In a thigh cuff, the head of a pivot screw lies in a hole of the pad, right beside the wearer's leg. This part keeps it from being felt.

- Pad: 5 mm thick and 72 mm high. The hole is 18 mm across, at mid-height.
- The screw's head is 16 mm across and ends 1 mm below the pad's surface.
- Along the leg's side the pad is flat from 33 mm behind the hole's centre to 30 mm ahead of it, and curves beyond.
- It is sewn to the pad, and is washed with it.
- The cuff presses on the thigh with up to 130 N, mostly at the front.
- Worn all shift over work clothes, with sweat; 700 a year.

With the head only 1 mm below the surface, a soft pad would let the leg find it under pressure. So a second layer of the padding goes over the hole: 5 mm of spacer fabric, which breathes and can be washed.

It is 56 mm long, centred on the hole. That reaches 28 mm each way and stays on the flat part of the pad, so the cushion needs no shaping and does not pucker in the curve. Its height is 64 mm, which leaves 4 mm of pad above and below for the seam. All round the hole there are at least 19 mm of cover.

The corners have a 10 mm radius, so that the seam runs round without a stop and no corner lifts or rubs. A steel-rule die cuts the outline in one stroke.

CAD program (FreeCAD, mm):

```python
"""Cushion."""

import FreeCAD as App
import Part
from FreeCAD import Vector

PAD_T = 5
CUSHION_SIZE = (56, 64, PAD_T)  # the pivot screw's head lies in a hole of the pad, under a cushion

wide, high, thick = CUSHION_SIZE

block = Part.makeBox(wide, high, thick, Vector(-wide / 2, -high / 2, 0))
corners = [e for e in block.Edges if abs(e.CenterOfMass.z - thick / 2) < 1e-6]

result = block.makeFillet(10, corners)
Part.show(result)
```
